Two short posts on a machine table each hold one head of a light beam that checks whether a part is seated. This piece closes a post at top and bottom, and 40 are needed a year. The post is a rectangular tube, 60 x 80 outside with a 3 mm wall and square inner corners. Two M6 rods run up inside it, 26 mm to either side of its axis along the 80 mm direction, and pull both ends and the tube down onto the table. At the top, the sensor stands on the tube's axis on an M8 stem 18 mm long; its height must be adjustable, and the sensor weighs 45 g.

I make one piece that serves both ends, so there is a single program and nothing to mix up. It is milled from 6061 plate and anodised. A 6 mm flange matches the tube's 60 x 80 outline and takes the pull of the rods. On it stands a spigot 8 high, 53.4 x 73.4, which centres the tube with 0.3 play a side. Its corners are rounded by 3, so they stay clear of the tube's inner corners.

Two 6.6 holes, 52 apart, pass the rods. The M8 thread in the middle runs through flange and spigot, 14 mm in all. That leaves room to screw the sensor's stem up or down and lock it with a nut. At the bottom end this thread is simply unused.

The model, in CadQuery:

```python
"""Post end. Its spigot centres the tube; two tie rods draw a pair of them and the tube down onto the table."""

import cadquery as cq

CLEARANCE = {3: 3.4, 4: 4.5, 5: 5.5, 6: 6.6, 8: 9}
SENSOR_POST = (60, 80, 214)
POST_WALL = 3
POST_END_T = 6
POST_SPIGOT = 8
POST_PLAY = 0.3
POST_TIES = 52


def block(width, depth, height, z=0):
    """A box standing at height z, its upright edges rounded by the post's wall."""
    return (
        cq.Workplane("XY", origin=(0, 0, z))
        .box(width, depth, height, centered=(True, True, False))
        .edges("|Z")
        .fillet(POST_WALL)
    )


width, depth = SENSOR_POST[:2]
inset = 2 * (POST_WALL + POST_PLAY)
plate = block(width, depth, POST_END_T)
spigot = block(width - inset, depth - inset, POST_SPIGOT, POST_END_T)

result = (
    plate.union(spigot)
    .faces(">Z")
    .workplane(origin=(0, 0, 0))
    .pushPoints([(0, -POST_TIES / 2), (0, POST_TIES / 2)])
    .hole(CLEARANCE[6])
    .faces(">Z")
    .workplane(origin=(0, 0, 0))
    .pushPoints([(0, 0)])
    .hole(8)
)
```
